Four of these hold the rear cover of an oil cylinder shut, each against 550 N at 7 MPa, and also carry a mounting foot that must come off without loosening the cover. From its seat in the cover, each bolt passes 14 mm of aluminium, through a hole 7 mm across for the first 6 mm and 5.5 mm beyond, into an M5 thread 12.5 mm deep in the aluminium body; the counterbore round the seat is 9.5 mm wide and 2.8 mm deep. The foot lies flat behind the cover and is held by an M5 screw that reaches 5 mm past its face, on the same axis, and the yearly need is 2,400.

One axis has to serve two joints, so the bolt's own head is tapped M5 for the foot's screw. The head is 9 mm across and 3 mm high, 0.2 mm proud of the cover, and the foot clamps against it. That pull closes within the bolt's head end and leaves the cover's joint alone.

A 5 mm hole cannot go down a 5 mm shank, so the first 5 mm under the head are thickened to 6.7 mm, with a cone down to the shank. The thread enters the body by 9 mm.

At 5 N m the bolt pulls 5,000 N, nine times its share of the oil's force, and the M5 section sees 5,000 / 14.2 = 352 MPa. That calls for heat-treated 42CrMo4. It is turned from bar and blackened. With the centre taken by the thread, a slot 1.6 mm wide across the head takes the driver.

The model, in build123d:

```python
"""Cover bolt. Holds the cover by itself; its slotted head is tapped for a screw of the mounting. x = 0 is the face that bears."""

import math
from build123d import *

M5 = (5, 0.8, 4.2)
POINT = 140  # drill point
LEAD_IN, LEAD_ANGLE = 0.5, 30  # chamfer at the thread's end; slope of the cone from sleeve to shank, in degrees to the axis
COVER_HEAD_D, COVER_HEAD_H = 9, 3
COVER_BOLT_L = 23
SLEEVE_D = 6.7
SLEEVE_L = 5
SLEEVE_TAP, SLEEVE_DRILL, DRIVE_SLOT_W, DRIVE_SLOT_DEPTH = 6.3, 7.5, 1.6, 1.2
SLEEVE_CONE = (SLEEVE_D - M5[0]) / 2 / math.tan(math.radians(LEAD_ANGLE))
UNDER_FACE = (Align.CENTER, Align.CENTER, Align.MAX)


def point_length(d, angle=POINT):
    """Length of the cone that a drill leaves."""
    return d / 2 / math.tan(math.radians(angle / 2))


def half_section(*steps):
    """The half section of a round piece about X, from (x, diameter) corners."""
    with BuildSketch() as section:
        with BuildLine():
            Polyline(*[(x, d / 2) for x, d in steps], close=True)
        make_face()
    return section.sketch


def drilling(d, depth, angle=POINT):
    """The room of a blind hole, from z = 0 down."""
    with BuildPart() as hole:
        with BuildSketch(Plane.XZ):
            Polygon((0, 0), (0, -depth - point_length(d, angle)), (d / 2, -depth), (d / 2, 0), align=None)
        revolve(axis=Axis.Z)
    return hole.part


def tapping(thread, tapped, drilled, angle=POINT):
    """The room of a blind tapped hole, from z = 0 down."""
    core = drilling(thread[2], drilled, angle)
    with BuildPart() as hole:
        add(core)
        Cylinder(thread[0] / 2, tapped, align=UNDER_FACE)
    return hole.part


outline = half_section((-COVER_BOLT_L, 0), (-COVER_BOLT_L, M5[0] - 2 * LEAD_IN), (LEAD_IN - COVER_BOLT_L, M5[0]), (-SLEEVE_L - SLEEVE_CONE, M5[0]),
                       (-SLEEVE_L, SLEEVE_D), (0, SLEEVE_D), (0, COVER_HEAD_D), (COVER_HEAD_H, COVER_HEAD_D), (COVER_HEAD_H, 0))
hole = tapping(M5, SLEEVE_TAP, SLEEVE_DRILL)
with BuildPart() as bolt:
    revolve(outline, Axis.X)
    with Locations(Location((COVER_HEAD_H, 0, 0), (0, 90, 0))):
        add(hole, mode=Mode.SUBTRACT)
    with BuildSketch(Plane.YZ.offset(COVER_HEAD_H)):  # slot for the driver
        Rectangle(2 * COVER_HEAD_D, DRIVE_SLOT_W)
    extrude(amount=-DRIVE_SLOT_DEPTH, mode=Mode.SUBTRACT)

result = bolt.part
```
